Each column of an overhead gantry robot is a 203 mm square tube, welded to the middle of a base plate 400 mm square and 19 mm thick. The plate overhangs the tube by 98 mm and needs bracing on the two faces that look across the frame.

Design the brace. Two stand on each of these faces, 70 mm either side of its middle. Levelling studs pass through the plate 150 mm from the column's axis, at the face's middle and 150 mm either side of it. Their washers are 37 mm across, and a spanner must reach every nut. A hard stop of the carriage puts 2.5 kN·m on the column's foot. Indoors, dry. We need 320 a year.

The studs pull 48 mm outside the tube's wall, so the brace has to reach past them. I make it 85 mm long, which leaves 13 mm of plate for the weld round its toe.

It is laser-cut from 12.7 mm S235 and welded to tube and plate. The 2.5 kN·m becomes 8.3 kN on studs 300 mm apart, or 4.2 kN a brace. At 48 mm that is 0.2 kN·m, and a root 220 mm high carries it at 2 MPa. Strength is no issue; the brace is there to keep the plate from flexing.

The toe is 15 mm high and the tip 15 mm wide, so neither is a thin point that melts under the torch. The inner corner is cut back 10 mm to clear the weld between tube and plate. At 70 mm from the middle, the brace leaves 45 mm to the nearest washer.

CAD program (FreeCAD, mm):

```python
"""Short foot gusset."""

import FreeCAD as App
import Part
from FreeCAD import Vector

T13 = 12.7
SNIPE = 10  # a gusset's corner is cut back to clear the weld under it
SHORT_FOOT_GUSSET = (85, 220, 15, 15)


def gusset(size, thickness):
    """Its corner is the origin: it reaches out along x and stands along y."""
    reach, height, toe, tip = size
    outline = [(SNIPE, 0), (reach, 0), (reach, toe), (tip, height), (0, height), (0, SNIPE)]
    points = [Vector(x, y, -thickness / 2) for x, y in outline]
    profile = Part.Face(Part.makePolygon(points + points[:1]))
    return profile.extrude(Vector(0, 0, thickness))


result = gusset(SHORT_FOOT_GUSSET, T13)
Part.show(result)
```
